- Closes the outer end of a small exciter housing on an alternator, so that neither fingers nor dirt reach the spinning magnets.
- The housing is cast iron, 224 mm outside, with a 192 mm mouth and a flat end face. Datum: that face and the shaft's axis.
- In the face are three M5 threads, 15 mm deep, evenly spaced on a 207 mm circle, one of them at the top.
- Inside, the windings end 5 mm behind the face and the shaft's end 25 mm behind it.
- M5 × 10 screws are already in use on the machine.
- No load; taken off for service; 60 a year.

With 5 mm to the windings, nothing may bulge inward, so the cover is a flat disc. It is laser-cut from 2 mm DC01 and painted; a pressed or cast cap would need a tool and gain nothing.

Its diameter is 224 mm, flush with the housing. It bears on a ring 16 mm wide, and no edge stands out to catch a sleeve. The three 5.5 mm holes lie about midway across that ring.

Two millimetres is stiff enough that a hand leaning on it won't push it into the windings, and it leaves 8 mm of a 10 mm screw in the thread. The disc has no slots, since dirt has to stay out.

CAD program (CadQuery, mm):

```python
"""Pilot cover."""

import cadquery as cq

CLEAR = {4: 4.5, 5: 5.5, 6: 6.6, 8: 9, 10: 11, 12: 13.5, 16: 17.5, 20: 22}
PILOT_D = 190

CAP_R = 112
PILOT_COVER_T = 2

cover = (
    cq.Workplane("YZ", origin=(-PILOT_COVER_T, 0, 0))
    .circle(CAP_R)
    .polarArray((CAP_R + PILOT_D / 2) / 2, 90, 360, 3)
    .circle(CLEAR[5] / 2)
    .extrude(PILOT_COVER_T)
)

result = cover
```
